A 72:1 rotary table has two of these discs on one shaft, on opposite 0.7 mm throws and 5 mm apart. Sizes are from the disc's own axis.

Each carries 72 rollers, 4 × 11.8 mm, at 64 mm radius, which mesh with a fixed ring of 73 lobes. The lobes' tips stand 65.35 mm from the table's axis. Twelve 13 mm bushes on an 82 mm circle about the table's axis, fixed in angle and common to both discs, take the turn off; allow them 0.01 mm. The disc sits on a roller bearing 62 mm across and 16 wide, centred on its width. A flat ring, bore 108.6 and 0.91 thick, keeps the rollers in from the outer side, where the next piece is 1.0 mm from the disc. A spacer ring, 4.76 thick and 128 across, lies between the two discs and keeps the rollers in from the inner side.

The worse-loaded disc takes 99 N m rated, 248 N m peak and about twice the peak in an emergency stop, with 570 N on one roller at rated. Everything runs in oil. Yearly number: 600.

With an odd number of lobes, the opposite disc must stand half a roller pitch further round. I set the pockets a quarter pitch, 1.25°, off the drive holes; turning the disc over then gives the half pitch, and one piece serves both places.

The steel is 450 HB as sold, so no quench distorts the disc after cutting. Milling the rim away can still free stress in the plate, so the pockets, drive holes and bearing seat must be measured after it. A pocket sees 570/(4 × 11.8) = 12 MPa, but the roller slides in it, so wear must be tested. Pockets, drive holes and bearing seat are cut in one holding, in a full rim that is then milled down to 128.9 mm. That opens each pocket to about 3.9 mm, narrower than its roller, and clears the lobe tips by 0.2 mm.

Drive holes are 13 + 1.4 + 0.01 = 14.41 mm. The thinnest webs are 2.8 mm at the bearing seat and 1.6 mm between pockets. The disc is 12 mm wide; a 0.8 mm boss, 108 mm across, centres the flat ring.

CAD program (CadQuery, mm):

```python
"""Planet."""

import cadquery as cq

SMALL_EDGE = 0.3
EDGE = 0.5
SEAT_PRESS = 0.025  # P6, for the outer ring of a roller bearing, which its fit alone holds
RATIO = 72
PITCH_R, THROW = 64, 0.7
ROLLER_D = 4
POCKET_PLAY = 0.004
HOLE_PLAY = 0.01
PIN_PCD = 82
PIN_N = 12
PLANET_D = 128.9
PLANET_W = 12
BOSS_D, BOSS_H = 108, 0.8
POCKET_D = ROLLER_D + POCKET_PLAY
POCKET_AT = 360 / RATIO / 4  # a quarter pitch off the drive holes, so that the rear planet is the front one turned over
BUSH_D = 13
DRIVE_HOLE_D = BUSH_D + 2 * THROW + HOLE_PLAY
ECCENTRIC_BEARING = (30, 62, 16, 37.5)  # NU206 E
PLANET_BORE = ECCENTRIC_BEARING[1] - SEAT_PRESS
PLANET_OUT = [
    (BOSS_D - 2 * SMALL_EDGE, PLANET_W + BOSS_H),
    (BOSS_D, PLANET_W + BOSS_H - SMALL_EDGE),
    (BOSS_D, PLANET_W),
    (PLANET_D, PLANET_W),
    (PLANET_D, 0),
]
PLANET_IN = [
    (PLANET_BORE + 2 * EDGE, PLANET_W + BOSS_H),
    (PLANET_BORE, PLANET_W + BOSS_H - EDGE),
    (PLANET_BORE, EDGE),
    (PLANET_BORE + 2 * EDGE, 0),
]


def turned(outside, bore=None):
    """The piece revolved from its diameters and heights, from the top down."""
    corners = [*(bore or [(0, outside[0][1]), (0, outside[-1][1])]), *reversed(outside)]
    return (
        cq.Workplane("XZ")
        .polyline([(d / 2, z) for d, z in corners])
        .close()
        .revolve(360, (0, 0), (0, 1))
    )


def chamfered_bore(diameter, length):
    """The room of a through hole with a lead-in at each end."""
    mouth = diameter + 2 * SMALL_EDGE
    return turned([(mouth, length), (diameter, length - SMALL_EDGE), (diameter, SMALL_EDGE), (mouth, 0)])


pocket = chamfered_bore(POCKET_D, PLANET_W).val()
drive_hole = chamfered_bore(DRIVE_HOLE_D, PLANET_W + BOSS_H).val()

# a pocket wraps more than half of its roller
pockets = cq.Workplane("XY").polarArray(PITCH_R, POCKET_AT, 360, RATIO).eachpoint(lambda loc: pocket.moved(loc))
drive_holes = cq.Workplane("XY").polarArray(PIN_PCD / 2, 0, 360, PIN_N).eachpoint(lambda loc: drive_hole.moved(loc))

planet = turned(PLANET_OUT, PLANET_IN).cut(pockets).cut(drive_holes)

result = planet
```
